A short mast stands in the gap between an underwater vehicle's two floats. It holds a junction box and, lower down, a camera.

The datum is the top of the 50 mm square beam on which it stands. The box goes on the port side. Its back has two M8 threads on the mast's centreline, 184 and 326 mm up, and the box covers the screws' far ends, so they can only go in from the mast's side. The camera's bracket goes on the stern side and takes one M8 screw, 70 mm up.

The box weighs about 5 kg full of oil; allow a knock of 3 g in any direction, 150 N at 255 mm. The camera weighs 0.8 kg. Sea water, 3,000 m. One per vehicle, eight a year.

The knock bends the foot by 150 N × 255 mm = 38 N m. In 50 × 50 × 5 mm tube that is only 3 MPa, so strength does not set the size. I use this tube because it matches the beam below it and gives the box a flat seat. It is 6061-T6, sawn to 335 mm, which ends 9 mm above the upper box screw.

The box's screws start inside the mast. Each has a 9 mm hole in the port wall and, opposite, a 16 mm hole that passes the 13 mm screw head and its key. The upper access hole leaves only 1 mm of rim at the tube's end; that rim carries no load.

For the camera, a 5 mm wall is too thin for a good M8 thread. A 16 mm hole in the stern wall therefore takes a welded, tapped boss.

Holes of 7 mm near both ends let the tube flood and drain.

CAD program (CadQuery, mm):

```python
"""Mast, drawn lying along x about its middle: +x is up, +y port and +z the stern. Its foot, on the beam's top, is at x = -167.5.
The heights below are the vehicle's, in which the beam's top is CAGE_TOP."""

import cadquery as cq

SIDES = (-1, 1)
CLEAR = {3: 3.2, 4: 4.5, 5: 5.5, 6: 6.6, 8: 9, 10: 11, 12: 13.5, 16: 17.5, 20: 22}
TUBE = 50
FLOOD_HOLE, FLOOD_AT = 7, 12
WALL = 5
BOSS_D = 16
CAGE_TOP = 1080
RIM = 18
SMALL = (160, 160)
MAST_H = 335
MAST_BOX = (27, 1335)
MAST_MOUNT = [(-MAST_BOX[0], s * (SMALL[1] - RIM) / 2) for s in SIDES]
MAST_CAMERA_Z = 1150


def member(length, size=TUBE, bossed=(), bolted=(), wall=WALL):
    """Square tube along x; it floods, vents and drains through both walls at both ends.
    bossed: x of a boss in the +z wall; bolted: x of a screw along y that goes in through the far, -y wall."""
    half = length / 2
    inside = size - 2 * wall
    tube = cq.Workplane("YZ").rect(size, size).rect(inside, inside).extrude(half, both=True)
    floods = (
        cq.Workplane("XY")
        .pushPoints([(s * (half - FLOOD_AT), 0) for s in SIDES])
        .circle(FLOOD_HOLE / 2)
        .extrude(size, both=True)
    )
    bosses = (
        cq.Workplane("XY", origin=(0, 0, size / 2 - wall))
        .pushPoints([(x, 0) for x in bossed])
        .circle(BOSS_D / 2)
        .extrude(wall)
    )
    bolts = cq.Workplane("XZ").pushPoints([(x, 0) for x in bolted])
    screws = bolts.circle(CLEAR[8] / 2).extrude(-size)
    access = bolts.circle(BOSS_D / 2).extrude(size, combine=False)
    return tube.cut(floods).cut(bosses).cut(screws).cut(access)


middle = CAGE_TOP + MAST_H / 2

result = member(MAST_H, bossed=[MAST_CAMERA_Z - middle], bolted=[MAST_BOX[1] + y - middle for _, y in MAST_MOUNT])
```
